On the side of a welding robot's turret, a cast box houses a cable connector, and this part closes it against dust and splashes (IP54) while holding the gland of a 20 mm harness that tugs as the arm swings; 400 are needed a year. Measured from the middle of the box, its mouth is 133 by 68 mm, the machined face round it 155 by 90 mm with 14 mm corners, and M5 threads stand at ±57.5 and ±39.5 mm. The M32 gland sits 37.5 mm along the length from the middle, has 10 mm of thread and takes a 5 mm lock nut behind.

The box already has a flat face and threads, so a flat plate is enough; a casting or a pressed lid would only add tooling. I laser-cut it from 2 mm S235 and paint it. Two millimetres leaves 8 mm of the gland's thread inside, where the nut needs 5.

The outline follows the machined face, 155 by 90 mm with 14 mm corners. That laps the mouth by 11 mm all round, enough for a bead of liquid gasket. The four holes are 5.5 mm. Their centres lie only 5.5 mm from the long edges, so an 8.5 mm screw head just stays on the plate. The gland's hole is 32.3 mm, a close fit on the thread, so the gland's collar seals on a full ring of steel. Tumbling takes the burr off that edge before paint.

The model, in build123d:

```python
"""Junction cover. The middle of the box lies at x = -32.5, y = 241; z = 0 is the outer face, and the face at z = 2 lies on the box."""

import functools
import math
from collections import namedtuple
from build123d import *

Cut = namedtuple("Cut", "kind side level points d depth over", defaults=(0, 0, 0))
WAY = {"+X": (1, 0, 0), "-X": (-1, 0, 0), "+Y": (0, 1, 0), "-Y": (0, -1, 0), "+Z": (0, 0, 1), "-Z": (0, 0, -1)}
PITCH = {3: 0.5, 4: 0.7, 5: 0.8, 6: 1, 8: 1.25, 10: 1.5, 12: 1.75}
CORE = {3: 2.5, 4: 3.3, 5: 4.2, 6: 5, 8: 6.8, 10: 8.5, 12: 10.2}  # tap drills
CLEAR = {3: 3.4, 4: 4.5, 5: 5.5, 6: 6.6, 8: 9, 10: 11, 12: 13.5, 16: 18}
LEAD_IN = 0.5
POINT = 0.6  # height of a drill's point, in radii


def polar(radius, angle, centre=(0, 0)):
    return centre[0] + radius * math.cos(math.radians(angle)), centre[1] + radius * math.sin(math.radians(angle))


def grid(us, vs):
    return [(u, v) for u in us for v in vs]


def rect(u0, u1, v0, v1, radius=0):
    return [(u0, v0, radius), (u1, v0, radius), (u1, v1, radius), (u0, v1, radius)]


def corners(outline):
    """Each corner with its radius, the direction that reaches it, and the angle by which the outline turns there."""
    for a, b, c in zip(outline[-1:] + outline[:-1], outline, outline[1:] + outline[:1]):
        before, after = math.atan2(b[1] - a[1], b[0] - a[0]), math.atan2(c[1] - b[1], c[0] - b[0])
        yield b[:2], b[2], math.degrees(before), (math.degrees(after - before) + 180) % 360 - 180


def inset(outline, by):
    """A counter-clockwise outline, drawn in all round."""
    return [(*polar(by / math.cos(math.radians(turn / 2)), way + 90 + turn / 2, at), max(radius - math.copysign(1, turn) * by, 0) if radius else 0) for at, radius, way, turn in corners(outline)]


def segments(outline):
    """An outline's lines and arcs as (start, end, centre, angle); a line has no centre."""
    arcs = []
    for at, radius, way, turn in corners(outline):
        leg = radius * math.tan(math.radians(abs(turn) / 2))
        start = polar(-leg, way, at)
        arcs.append((start, polar(leg, way + turn, at), polar(math.copysign(radius, turn), way + 90, start), turn))
    pieces = [s for arc, following in zip(arcs, arcs[1:] + arcs[:1]) for s in (arc, (arc[1], following[0], None, 0))]
    return [s for s in pieces if math.dist(s[0], s[1]) > 1e-4]


def part_way(segment, fraction):
    start, end, centre, angle = segment
    if centre is None:
        return start[0] + (end[0] - start[0]) * fraction, start[1] + (end[1] - start[1]) * fraction
    return polar(math.dist(start, centre), bearing_of(centre, start) + angle * fraction, centre)


def bearing_of(a, b):
    return math.degrees(math.atan2(b[1] - a[1], b[0] - a[0]))


def hull(a, ra, b, rb):
    """The outline round two circles."""
    way, lean = bearing_of(a, b), math.degrees(math.acos((ra - rb) / math.dist(a, b)))
    ends = ((b, rb, way - lean, 2 * lean), (a, ra, way + lean, 360 - 2 * lean))
    return [(*polar(r / math.cos(math.radians(arc / 4)), start + arc * k / 4, c), r) for c, r, start, arc in ends for k in (1, 3)]


def spot(side, level, point=(0, 0)):
    u, v = point[:2]
    return Vector({"X": (level, u, v), "Y": (u, level, v), "Z": (u, v, level)}[side[-1]])


def facing(side, level, point=(0, 0), turn=0):
    """A place whose z looks out of that side, and whose x is turned from the side's first coordinate toward its second."""
    return Plane(spot(side, level, point), spot(side, 0, polar(1, turn)), WAY[side]).location


JUNCTION = rect(-110, 45, 196, 286, 14)
JUNCTION_SCREWS = grid((-90, 25), (201.5, 280.5))
JUNCTION_GLAND = (5, 241)
GLAND_D = 32
LID = 2  # thickness of the sheet
JUNCTION_COVER_CUTS = [Cut("drill", "+Z", LID, JUNCTION_SCREWS, CLEAR[5], LID), Cut("drill", "+Z", LID, [JUNCTION_GLAND], GLAND_D + 0.3, LID)]


def sketch(outline, axis="Z", level=0):
    """An outline as a face, square to that axis."""
    at = functools.partial(spot, axis, level)
    return Face(Wire([Edge.make_three_point_arc(at(s[0]), at(part_way(s, 0.5)), at(s[1])) if s[2] else Edge.make_line(at(s[0]), at(s[1])) for s in segments(outline)]))


def slab(outline, axis, low, high, mode=Mode.ADD):
    return extrude(sketch(outline, axis, low), high - low, spot(axis, 1), mode=mode)


def half_section(profile):
    return sketch([(*p, 0)[:3] for p in profile], "Y")


def slot_outline(a, b, d):
    return hull(a, d / 2, b, d / 2)


def hole_section(cut):
    r, top, low = cut.d / 2, cut.over, -cut.depth
    if cut.kind == "tap":
        core, end = CORE[cut.d] / 2, low - 2 * PITCH[cut.d]
        return [(0, top), (r, top), (r, low), (core, low), (core, end), (0, end - POINT * core)]
    if cut.kind in ("drill", "ream"):
        end = low - (cut.kind == "ream")
        return [(0, top), (r, top), (r, end), (0, end - POINT * r)]
    if cut.kind == "bore":
        return [(0, top), (r + LEAD_IN, top), (r + LEAD_IN, 0), (r, -LEAD_IN), (r, low), (0, low)]
    if cut.kind == "boss":
        return [(r - LEAD_IN, top), (2 * r, top), (2 * r, low), (r, low), (r, top - LEAD_IN)]
    return [(0, top), (r, top), (r, low), (0, low)]


def cutters(cut):
    """The metal that one cut takes away."""
    if cut.kind in ("flat", "slot"):
        outline = cut.points if cut.kind == "flat" else slot_outline(*cut.points, cut.d)
        way = Vector(WAY[cut.side])
        return [Solid.extrude(sketch(outline, cut.side, cut.level).translate(way * cut.over), -way * (cut.over + cut.depth))]
    if cut.kind == "tongue":
        rim, inner = (sketch(outline, cut.side, cut.level).outer_wire() for outline in (inset(cut.points, -30), cut.points))
        return [Solid.extrude(Face(rim, [inner]), -Vector(WAY[cut.side]) * cut.depth)]
    hole = Solid.revolve(half_section(hole_section(cut)), 360, Axis.Z)
    return [facing(cut.side, cut.level, p) * hole for p in cut.points]


def machine(cuts):
    """Faces, seats and pockets first, then the holes."""
    for kinds in (("flat", "seat", "boss", "tongue"), ("bore", "sink", "slot"), ("drill", "ream"), ("tap",)):
        solids = [solid for cut in cuts if cut.kind in kinds for solid in cutters(cut)]
        if solids:
            add(solids, mode=Mode.SUBTRACT)


outline = JUNCTION
axis = "Z"
low = 0
high = LID
cuts = JUNCTION_COVER_CUTS

with BuildPart() as piece:
    slab(outline, axis, low, high)
    machine(cuts)

result = piece.part
```
